- One of two folding blades on a drone's rotor that turns counter-clockwise, seen from above.
- Datum: the rotor's axis. The blade swings on a 5.94 mm post 20 mm from it.
- Height for the blade at the post: 4.5 mm, between a flat washer and a spring washer.
- The hub's centre boss has a radius of 10 mm; the blade must clear it and fold at least 90° both ways.
- The next rotor's axis is 590 mm away, with an equal propeller. Folded for transport, the blade should reach no more than 280 mm from its post.
- Thrust per rotor: 22 N at 3,000 rpm, and 45 N at most; top speed 4,600 rpm.
- Blades of a pair must match closely in weight.
- Water spray, -20 to 50 °C.
- 400 a year.

Blades must match in weight and have a smooth skin, and 400 a year fill a small mould, so I mould them in glass-filled nylon.

The tip radius is 266.5 mm. That leaves 57 mm between neighbouring discs, and the folded blade reaches 246.5 mm from its post. A pitch of 254 mm sets the blade at 11° at 200 mm radius. The air flows in there at about 6° in hover, which leaves some 5° to lift with. The chord is widest, 56 mm (52 mm seen from above), at 100 mm radius and falls to 9 mm at the tip, and both edges keep a 0.8 mm land so that the mould fills.

At 4,600 rpm a blade of about 32 g pulls 0.9 kN. The neck's thinnest section, near 34 mm radius, has about 46 mm² and sees 20 MPa; bending there still needs a test. The eye is 19 mm across, clears the boss by 0.5 mm, and has a flat for the gate.

The part in CadQuery (millimetres):

```python
"""Propeller blade CCW. It points along x from its post, and z is up. The origin is on the post's axis, at half the eye's height; the rotor's axis is at x = -20."""

import math
import cadquery as cq

PROP_R = 266.5
PROP_PITCH = 254
PIVOT_R = 20
PIVOT_D = 6
BLADE_EYE_D, BLADE_ROOT_T, BLADE_NECK_W, BLADE_NECK_END = 19, 4.5, 15, 34
BLADE_LEAD, BLADE_CAMBER, BLADE_EDGE = 0.38, 0.04, 0.8  # share of the chord ahead of the pivot, camber, land at both edges
BLADE_ROWS = [(31, 13, 4, 0), (37, 15.5, 4.2, 0.04), (47, 23, 4.4, 0.26), (62, 37, 4.4, 0.68), (80, 48, 4.2, 0.95), (100, 52, 4, 1), (125, 50, 3.6, 1), (150, 46, 3.2, 1), (175, 41, 2.9, 1), (200, 35, 2.5, 1),
              (225, 29, 2.2, 1), (245, 23, 1.9, 1), (258, 17, 1.6, 1), (PROP_R, 9, 1.3, 1)]  # radius, width, thickness, share of the pitch


def blade_chord(row):
    """Leading and trailing edge, as (y, z), of a right-hand blade."""
    r, width, _, share = row
    slope, lead = share * PROP_PITCH / (2 * math.pi * r), 0.5 + (BLADE_LEAD - 0.5) * share
    return (lead * width, lead * width * slope), ((lead - 1) * width, (lead - 1) * width * slope)


def blade_section(row, hand):
    r, width, thick, share = row
    (y0, z0), (y1, z1) = blade_chord(row)
    steps = (0, 0.04, 0.14, 0.3, 0.5, 0.7, 0.88, 1)
    swell = [(1 - share) * (4 * s * (1 - s)) ** 0.7 + share * 2.6 * s ** 0.5 * (1 - s) for s in steps]
    skins = [[(hand * (y0 + (y1 - y0) * s), z0 + (z1 - z0) * s + share * BLADE_CAMBER * width * 4 * s * (1 - s) + up * (BLADE_EDGE + (thick - BLADE_EDGE) * f) / 2) for s, f in zip(steps, swell)] for up in (1, -1)]
    return (
        cq.Workplane("YZ", origin=(r - PIVOT_R, 0, 0))
        .spline(skins[0])
        .lineTo(*skins[1][-1])
        .spline(skins[1][-2::-1], includeCurrent=True)
        .close()
        .val()
    )


hand = 1

eye_r = BLADE_EYE_D / 2
neck_x, neck_y = BLADE_NECK_END - PIVOT_R, BLADE_NECK_W / 2
meet_x = math.sqrt(eye_r**2 - neck_y**2)  # where the neck's sides meet the eye
flat_x = 0.3 - eye_r  # a flat for the gate
flat_y = math.sqrt(eye_r**2 - flat_x**2)

root = (
    cq.Workplane("XY")
    .moveTo(neck_x, -neck_y)
    .lineTo(neck_x, neck_y)
    .lineTo(meet_x, neck_y)
    .threePointArc((0, eye_r), (flat_x, flat_y))
    .lineTo(flat_x, -flat_y)
    .threePointArc((0, -eye_r), (meet_x, -neck_y))
    .close()
    .extrude(BLADE_ROOT_T / 2, both=True, taper=1.5)
)
pivot_hole = cq.Workplane("XY").circle(PIVOT_D / 2 + 0.1).extrude(BLADE_ROOT_T, both=True)

blade = cq.Workplane(obj=cq.Solid.makeLoft([blade_section(row, hand) for row in BLADE_ROWS]))

result = blade.union(root).cut(pivot_hole)
```
